This is the back half of the cuff that anchors an air-driven therapy glove on a right hand. Five bellows lines start on it, and each pushes toward the wrist with up to 14.8 N.

Measure x across the hand toward the little finger, from a point 2 mm to that side of the wrist's middle, and z up from the wrist edge. Under the cuff the hand is about 60 mm wide at z 0, 96 at z 52 and 109 at z 77, widening mostly toward the little finger. The seam with the palm half lies 18 mm below the skin of the back. That half is 44 mm high and is sewn on at the little finger's side; the thumb's side stays open for putting on.

The lines' end mounts are sewn on at (x, z) = (-24, 41), (2.5, 66), (27, 67), (43, 51) and (62, 60). Each is about 14 mm wide and reaches 15 mm down and 3.5 mm up from there, in line with its bellows; the little finger's is turned by 18°, its lower end toward the thumb. The thumb's lies on the rounded edge of the hand, turned by about 25°, its lower end toward the little finger. Two smaller mounts, 15 mm wide and 7 mm long, are sewn on at (-26, 63) and (46, 74). Above, the glove's back panel joins on from x -10.5 to 78, and the thumb's cloth beside it; they pull back with the same force. It is worn on bare skin, and 20,000 are needed yearly.

Together the five lines push with 74 N, and the cuff must pass that on to the cloth above it. A flat panel would wrinkle where the wrist flares into the hand. I stretch fabric over a last and trim it, so the flare is built in and the mounts, all but the thumb's two and the little finger's end mount, sit on smooth cloth.

The fabric is 2 mm thick. Near the top edge all five pull together; shared evenly over 113 mm, that is 74 / (113 x 2) = 0.33 MPa.

Its height is 77 mm. The end mounts lie between about 26 and 70 mm, clear of the seam to the back panel. The small mount at z 74 is a weak spot: its stitches are only about 3 mm below the top edge, and it reaches about 1 mm over the seam. The little finger's end mount does not seat on the cloth alone: its lower end runs out over the rounded edge of the hand, and its outer corner there would stand about 9 mm clear of the cloth. I put a firm foam wedge under that mount, about 9 mm thick at the corner and tapering to nothing where the back is flat. The thumb's end mount does not seat on the cloth alone either: it is flat and lies askew on the rounded edge, so its lower corner toward the little finger would stand about 4 mm clear of the cloth, and the corner opposite about 2.5 mm. It gets such wedges under both corners, as thick as these gaps and tapering to nothing where the mount touches the cloth. All three wedges are sewn on before the mounts; the model draws them in one with the cloth. The thumb's small mount, at z 63, lies flat on that edge too, and two of its corners stand about 2 and 1.3 mm clear. It gets no wedge, as the end mounts take the thrust, but it can rock a little there. The outside is 64 mm wide at the wrist and about 113 mm at the top.

The corner on the thumb's side keeps a radius of 18 to 19 mm. On the other side it tightens from 19 to 12 mm, as the edge of the hand gets thinner. Both ends and both sides are cut square, so the palm half meets it edge to edge.

The model, in build123d:

```python
"""Cuff back."""

import math
from build123d import *

NEOPRENE = 2
CUFF_H = 77
CUFF_BACK = [(-13, -30, 26, 20, 19, 19), (0, -34, 30, 20, 19, 19), (13, -36, 36, 20, 19, 19), (26, -36, 45, 20, 19, 17), (39, -31, 58, 20, 19, 15),
             (52, -28, 72, 20, 19, 13), (65, -27.5, 81, 20, 18, 12), (78, -30.5, 83, 20, 18, 12), (91, -35, 83, 20, 18, 12)]
# The little finger's and the thumb's end mounts run over the hand's rounded edges, and need firm foam wedges under them.
# Each mount's underside: a point on it, the way across it, and the way into the hand
WEDGED_MOUNTS = [((62, -19.7, 60), (0.951, 0, -0.309), (0, 1, 0)), ((-24, -14.91, 40.76), (0.78, -0.487, 0.392), (0.59, 0.781, -0.204))]
MOUNT_W, MOUNT_UP, MOUNT_DOWN, MOUNT_R = 14, 3.5, 15, 3  # its width, its reach up and down from that point, and its lower corners
WEDGE_REACH = 12  # deep enough to meet the cloth everywhere; what enters the hand's room is cut away


def last(rows, wall=0, past=2):
    """Half of a hand or wrist, less a wall: its seam lies on y = 0, its back toward -y, and it runs past the seam."""
    with BuildPart() as form:
        for k, (z, x0, x1, depth, r0, r1) in enumerate(rows):
            below, above = rows[max(k - 1, 0)], rows[min(k + 1, len(rows) - 1)]
            left, right, back = (wall * math.hypot(1, (above[i] - below[i]) / (above[0] - below[0])) for i in (1, 2, 3))
            x0, x1, y, r0, r1 = x0 + left, x1 - right, back - depth, r0 - wall, r1 - wall
            with BuildSketch(Plane.XY.offset(z)):
                with BuildLine():
                    Polyline((x1, y + r1), (x1, past), (x0, past), (x0, y + r0))
                    CenterArc((x0 + r0, y + r0), r0, 180, 90)
                    Line((x0 + r0, y), (x1 - r1, y))
                    CenterArc((x1 - r1, y + r1), r1, 270, 90)
                make_face()
        loft()
    return form.part


rows = CUFF_BACK
wall = NEOPRENE
length = CUFF_H
side = 1

with BuildPart() as shell:
    add(last(rows))
    for point, across, inward in WEDGED_MOUNTS:  # the wedges, drawn in one with the cloth
        with BuildSketch(Plane(point, x_dir=across, z_dir=inward)):  # its y runs down to the wrist
            with Locations((0, -MOUNT_UP)):
                Rectangle(MOUNT_W, MOUNT_UP + MOUNT_DOWN, align=(Align.CENTER, Align.MIN))
            fillet(vertices().group_by(Axis.Y)[-1], MOUNT_R)
        extrude(amount=WEDGE_REACH)
    add(last(rows, wall, past=4), mode=Mode.SUBTRACT)
    Box(400, 100, length, align=(Align.CENTER, Align.MAX, Align.MIN), mode=Mode.INTERSECT)
    if side < 0:
        mirror(about=Plane.XZ, mode=Mode.REPLACE)

result = shell.part
```
